A sliding door on a robot is driven by a steel pinion at each side, and each needs a rack that runs quietly without grease near guests' parcels. The pinion has 18 teeth of module 1.5 at 20 degrees, with a face 8 mm wide. The rack is screwed to the door's 1.5 mm steel carrier, through 3.4 mm holes at 0 and ±125 mm on a vertical line. The carrier reaches from 134 mm below the middle hole to 160 mm above it, and the pinion's teeth start 1 mm from the plane of its face. The pinion's axis is 21 mm behind that line and, with the door shut, 160.2 mm below the middle screw. The door then moves 320 mm down. A rail block's side is 6 mm in front of the line, and nothing may reach more than 180 mm below the middle screw. Both pinions sit on one shaft, whose slip clutch limits the pull to 185 N in all. That is 93 N a rack if they share it evenly, but one rack may have to take nearly all of it. We need 4,000 a year.

Acetal runs dry against steel and is quiet, and at this volume a mould costs less than cutting teeth in every bar.

The stroke needs 320 mm of teeth plus some engagement at both ends. 74 teeth at 4.71 mm make 349 mm, so about 14 mm remain beyond the pinion's axis at each end of travel. The lower end is 174 mm below the middle screw.

The pitch line lies 7.5 mm behind the screws, which with the pinion's 13.5 mm radius makes the 21 mm. Teeth are 8 mm wide, of which 7 mm mesh, and 3.4 mm thick at the root. With all 185 N at one tip, over the 7 mm that mesh, bending gives about 46 MPa. Acetal yields at about 65 MPa, so a tooth bears the moments in which the clutch slips. The teeth are thinned for 0.3 mm of backlash, which takes up the scatter in moulding shrinkage. The shrinkage itself, about 2% or 7 mm over the length, is added in the mould.

Beside the teeth runs a 2.5 mm flange that lies on the carrier and clears the rail block by 1.5 mm. The rack's lowest 40 mm hang below the carrier, and with the door shut the pinion meshes there, 35 mm below the last screw. Whether this free end stays well in mesh while the clutch slips must be tried on the first mouldings. Three 7 mm bosses with 2.3 mm holes take thread-forming screws.

CAD program (CadQuery, mm):

```python
"""Upper rack."""

from math import pi, radians, tan
import cadquery as cq

module, face_w, backlash = 1.5, 8, 0.3
pitch = pi * module
rack_screw_y, rack_line_y = 16, 23.5  # behind the rail
doors = {
    "Upper": dict(rack_teeth=74, rack_screws=(-125, 0, 125)),
}


def rack(door):
    """A toothed strip on a flange, with three screw bosses. It runs along x, the teeth point to +y, and the origin is on the screws' line."""
    half, line, flank_run = door["rack_teeth"] * pitch / 2, rack_line_y - rack_screw_y, tan(radians(20))
    root, tip = line - 1.25 * module, line + module
    tooth = [(s * (pitch / 4 - backlash / 2 + (line - y) * flank_run), y) for s, y in ((1, root), (1, tip), (-1, tip), (-1, root))]
    teeth = [(half - (k + 0.5) * pitch + x, y) for k in range(door["rack_teeth"]) for x, y in tooth]
    screws = [(x, 0) for x in door["rack_screws"]]
    flange = (
        cq.Workplane("YZ")
        .polyline([(-4.5, 0), (root - 1, 0), (root - 1, face_w), (root - 2.6, face_w), (root - 2.7, 2.5), (-4.4, 2.5)])
        .close()
        .extrude(half, both=True)
    )
    return (
        cq.Workplane("XY")
        .polyline([(-half, root - 2.5), (half, root - 2.5), (half, root), *teeth, (-half, root)])
        .close()
        .extrude(face_w)
        .union(flange)
        .pushPoints(screws)
        .circle(7 / 2)
        .extrude(face_w, taper=1)
        .pushPoints(screws)
        .circle(2.3 / 2)
        .cutBlind(face_w)
    )


result = rack(doors["Upper"])
```
